This plate carries the far end of a cutting gantry's beam along a rail. Datum: rail centre X = 0, beam front Y = 0, underside Z = 0.

- Roller axles, 10 mm, rollers 30: X ±53, Y −250 and 90. Wipers, M4: X ±59, Y −280 ±6 and 120 ±6.
- Drive on top, M5: (81, −80 ±14), (33, −80 ±59). Its 26 mm pinion goes down at (43, −80) and shifts 3 in X. Guard below, M5: (51, −80 ±24).
- Beam pivot on top, M6 from below: X −2 and 42, Y 8 and 58. 300 N down, 400 N along Y.
- Upright wall, M4 from below: X 7, Y −270, −160, −25.
- Cover, inside faces X 148.8, Y −301.8; M4 at X 85, 130 and Y −240, −60, Z 5.
- Sensor M8×1: (−20, 80).
- Rail stops, 20 wide at X −20, rise to Z 11; contact at Y −301.8 and 95.
- 200 a year.

Nearly everything here is a hole in a flat plate, so it is 6061-T6, laser cut and drilled in a jig, with the axle holes reamed. A thickness of 10 mm gives M5 and M8×1 full threads and leaves enough edge for the cover's M4 screws.

The left edge at X −70 just covers the rollers, which reach 68. On the right the plate widens to 148.8 under the cover, then tapers to X 75 behind the beam's front, where only rollers, wipers and pivot need it.

The rear rail stop stands higher than the underside, and contact is due at Y 95 while the wipers behind the rollers need plate beyond Y 126. A notch 28 wide and 40 deep lets the 20 mm stop in. A 36 mm hole passes the pinion with 5 mm all round, so 2 mm remain when it shifts. The outer edges get a 0.3 mm chamfer on the router.

CAD program (build123d, mm):

```python
"""Outboard plate."""

from collections import namedtuple
from build123d import *

UP = (0, 0, 1)
DOWN = (0, 0, -1)
LEFT = (-1, 0, 0)
BACK = (0, 1, 0)
SIDES = (-1, 1)
STANDING = (Align.CENTER, Align.CENTER, Align.MIN)
PITCH = {2: 0.4, 3: 0.5, 4: 0.7, 5: 0.8, 6: 1, 8: 1.25, 10: 1.5}
CLEARANCE = {3: 3.4, 4: 4.5, 5: 5.5, 6: 6.6, 8: 9, 10: 11}  # ISO 273, medium
POINT = 0.3  # length of a drill's point, in diameters
EDGE_BREAK = 0.3  # on the cut edges that a hand meets, of pieces too large for the tumbler
ROD_SUNK = 2
ROLLER_TO_ROD = 18
AXLE_HOLE = 10
WIPER_TO_ROLLER = 30
WIPER_SCREW_X, WIPER_SCREW_Y = 13.5, 6
WIPER_TO_ROD = 10.5
STOP_L = 40
MODULE = 1
RACK_W = 15
RACK_BACK = RACK_W - MODULE  # from the pitch line
PINION_TEETH = 24
PINION_R = PINION_TEETH * MODULE / 2
OUTER_HALF = 37
OUTER_LEDGE = 17
OUTER_ROD_X = OUTER_HALF - ROD_SUNK
OUTER_RACK_X = OUTER_LEDGE + RACK_BACK
BEAM_W = 60
PLATE_BACK = 135
OUTER_T, OUTER_IN, OUTER_TAIL = 10, -70, 75
COVER_T = 1.2
HOOD_X0 = 3
HOOD_X1 = 150
HOOD_FRONT = -303
HOOD_SCREW_XS = (85, 130)
HOOD_SCREW_YS = (-240, -60)
CHEEK_T, CHEEK_SCREWS = 8, (-270, -160, -25)
CHEEK_X = HOOD_X0 + CHEEK_T / 2
OUTER_ROLLERS, OUTER_DRIVE = (-250, 90), (OUTER_RACK_X + PINION_R, -80)
RAIL_STOP_X, RAIL_STOP_NOTCH = -20, 28  # middle of the rail stops, and width of the notch for the rear one
OUTER_HOME_AT = (RAIL_STOP_X, 80)
PIVOT_X = 20
PIVOT_SCREWS = [(s * 22, y) for s in SIDES for y in (8, 58)]
FRAME_BACK = -43
FRAME_HALF = 64
FRAME_BAR = 10
FRAME_SCREWS = [(x, s * y) for x, y in ((FRAME_BACK + FRAME_BAR / 2, 14), (10, FRAME_HALF - FRAME_BAR / 2)) for s in SIDES]
PINION_WINDOW = 36
GUARD_SCREWS = [(-8, s * 24) for s in SIDES]
Drilling = namedtuple("Drilling", "at along d depth tap pitch thread ream counterbore sink", defaults=(0, 0, 0, False, None, 0))


def clear(m, at, along, depth):
    return Drilling(at, along, CLEARANCE[m], depth + 1)


def tapped(m, at, along, thread, pitch=None):
    pitch = pitch or PITCH[m]
    return Drilling(at, along, round(m - pitch + 0.01, 1), thread + 2 * pitch, m, pitch, thread)


def tapped_through(m, at, along, wall, pitch=None):
    return tapped(m, at, along, wall + 2 * PITCH[m], pitch)


def reamed(d, at, along, depth):
    return Drilling(at, along, d, depth + 1, ream=True)


def roller_places(rod, stations):
    return [(s * (rod + ROLLER_TO_ROD), y) for s in SIDES for y in stations]


def wiper_places(rod, stations):
    return [(s, s * (rod + WIPER_TO_ROD), y + end * WIPER_TO_ROLLER) for s in SIDES for end, y in zip(SIDES, stations)]


def running_gear_holes(rod, stations, t):
    return ([reamed(AXLE_HOLE, (x, y, t), DOWN, t) for x, y in roller_places(rod, stations)]
            + [tapped_through(4, (x + s * WIPER_SCREW_X, y + k * WIPER_SCREW_Y, t), DOWN, t) for s, x, y in wiper_places(rod, stations) for k in SIDES])


def drive_holes(at, turn, t, screws):
    spots = [Vector(x, y).rotate(Axis.Z, turn) + Vector(*at) for x, y in screws]
    return [tapped_through(5, (p.X, p.Y, t), DOWN, t) for p in spots]


OUTER_PIVOT_HOLES = [clear(6, (PIVOT_X + x, y, 0), UP, OUTER_T) for x, y in PIVOT_SCREWS]
OUTER_CHEEK_HOLES = [clear(4, (CHEEK_X, y, 0), UP, OUTER_T) for y in CHEEK_SCREWS]
OUTER_EDGE_HOLES = ([tapped(4, (x, HOOD_FRONT + COVER_T, OUTER_T / 2), BACK, 10) for x in HOOD_SCREW_XS]
                    + [tapped(4, (HOOD_X1 - COVER_T, y, OUTER_T / 2), LEFT, 10) for y in HOOD_SCREW_YS])
OUTER_PLATE_HOLES = (running_gear_holes(OUTER_ROD_X, OUTER_ROLLERS, OUTER_T) + drive_holes(OUTER_DRIVE, 180, OUTER_T, FRAME_SCREWS + GUARD_SCREWS)
                     + OUTER_PIVOT_HOLES + OUTER_CHEEK_HOLES + OUTER_EDGE_HOLES + [tapped_through(8, (*OUTER_HOME_AT, OUTER_T), DOWN, OUTER_T, pitch=1)])


def mouth(hole):
    """The plane of a hole's mouth, its Z pointing out of the work."""
    return Plane(hole.at, z_dir=-Vector(hole.along))


def drill(holes):
    """Cuts the holes into the part that is being built, like ones as one pattern."""
    patterns = {}
    for hole in holes:
        patterns.setdefault(hole._replace(at=None, along=None), []).append(mouth(hole))
    for hole, planes in patterns.items():
        with Locations(*planes):
            if hole.counterbore:
                CounterBoreHole(hole.d / 2, hole.counterbore[0] / 2, hole.counterbore[1], hole.depth)
            elif hole.sink:
                CounterSinkHole(hole.d / 2, hole.sink / 2, hole.depth, 90)
            else:
                Hole(hole.d / 2, hole.depth)
            if hole.tap:
                Hole(hole.tap / 2, hole.thread)
            with Locations((0, 0, -hole.depth - POINT * hole.d)):
                Cone(0, hole.d / 2, POINT * hole.d, align=STANDING, mode=Mode.SUBTRACT)


def outline(corners, radius=0, plane=Plane.XY):
    """A closed sketch through the corners, rounded if a radius is given."""
    with BuildSketch(plane) as sketch:
        with BuildLine():
            area = sum(a[0] * b[1] - a[1] * b[0] for a, b in zip(corners, [*corners[1:], corners[0]]))
            Polyline(*(corners if area > 0 else corners[::-1]), close=True)
        make_face()
        if radius:
            fillet(sketch.vertices(), radius)
    return sketch.sketch


def symmetric(half):
    """The corners of an outline from those of its right half."""
    return [*half, *[(-u, v) for u, v in reversed(half)]]


def outboard_outline():
    front, right = HOOD_FRONT + COVER_T, HOOD_X1 - COVER_T
    notch = [(RAIL_STOP_X + x, y) for x, y in symmetric([(RAIL_STOP_NOTCH / 2, PLATE_BACK), (RAIL_STOP_NOTCH / 2, PLATE_BACK - STOP_L)])]
    with BuildSketch() as sketch:
        add(outline([(OUTER_IN, front), (right, front), (right, 0), (OUTER_TAIL, BEAM_W), (OUTER_TAIL, PLATE_BACK), *notch, (OUTER_IN, PLATE_BACK)], 5))
        with Locations(OUTER_DRIVE):
            Circle(PINION_WINDOW / 2, mode=Mode.SUBTRACT)
    return sketch.sketch


with BuildPart() as plate:
    extrude(outboard_outline(), OUTER_T)
    chamfer(plate.edges().filter_by(Plane.XY), EDGE_BREAK)
    drill(OUTER_PLATE_HOLES)

result = plate.part
```
